- Lid over the seed hopper of a field robot, lifted only for service. Yearly need: 10.
- It lies flush in a recess of 380 × 365 mm. Measure x from the middle and y from the recess's rear edge.
- Below is a ring with an opening of x ±122, y 19 to 329 mm. Its M5 threads are at x 0 and ±100, y 10 and 338; and x ±133, y 119 and 229.
- The lid's underside sits 3 mm below the surrounding top, on foam.
- Two seed tubes of 28 mm bore end below at x ±30, y 49. Their outlet piece on top, 150 × 48 mm, has M4 screws at x ±66, y 49.
- It also takes a 120 mm filling plug, a 22 mm stop button and an M16 cable gland, wherever they fit.
- A 25 kg seed sack may rest on it in the rain.

A flat 3 mm plate fills the depth of the recess, so nothing catches leaves. At 378 × 363 mm it has 1 mm of play all round. It is laser-cut from 5052 aluminium, with every hole in the same cut.

The filling hole is the weak place. Across it 190 mm of plate remain: 250 N in the middle of the 244 mm opening gives 15 N·m, or 54 MPa, which the sheet stands.

The filling plug sits at x −50, y 206, clear of the seed outlet and inside the opening. Gland (−95, 46) and stop button (−98, 305) also lie over the opening, because their nuts need room below; over the ring they would foul it. The button's head stands 30 mm clear of the filling hole.

Ten 5.5 mm holes match the ring's threads. They lie outside its opening, so the foam seals inboard of the screws.

The part in CadQuery (millimetres):

```python
"""Hatch, with its underside at z = 0.

y counts from the robot's steering pivot; the recess's rear edge lies at y = 349.
"""

import cadquery as cq

CLEAR = {3: 3.4, 4: 4.5, 5: 5.5, 6: 6.6, 8: 9, 10: 11, 12: 13.5}
SIDES = (1, -1)
HATCH_HALF, HATCH_Y, HATCH_THICK = 190, (349, 714), 3
HATCH_SCREWS = [(x, y) for x in (-100, 0, 100) for y in (359, 687)] + [(x, y) for x in (-133, 133) for y in (468, 578)]
HATCH_GLAND = (-95, 395)
HOPPER_PLUG_AT, HOPPER_PLUG_D, FRONT_BUTTON_AT = (-50, 555), 120, (-98, 654)
DUCT_X = 30
DUCT_BORE = 28
RISER_Y = 398
SEED_OUTLET_BOLTS = [(-66, RISER_Y), (66, RISER_Y)]
PANEL_THREAD = 22

hatch = (
    cq.Workplane("XY")
    .center(0, (HATCH_Y[0] + HATCH_Y[1]) / 2)
    .rect(2 * (HATCH_HALF - 1), HATCH_Y[1] - HATCH_Y[0] - 2)
    .extrude(HATCH_THICK)
    .edges("|Z")
    .fillet(5)
)

hatch = (
    hatch.faces(">Z")
    .workplane(origin=(0, 0, 0))
    .pushPoints(HATCH_SCREWS)
    .hole(CLEAR[5])
    .pushPoints([(s * DUCT_X, RISER_Y) for s in SIDES])
    .hole(DUCT_BORE)
    .pushPoints(SEED_OUTLET_BOLTS)
    .hole(CLEAR[4])
    .pushPoints([HATCH_GLAND])
    .hole(16.5)
    .pushPoints([HOPPER_PLUG_AT])
    .hole(HOPPER_PLUG_D)
    .pushPoints([FRONT_BUTTON_AT])
    .hole(PANEL_THREAD + 0.5)
)

result = hatch
```
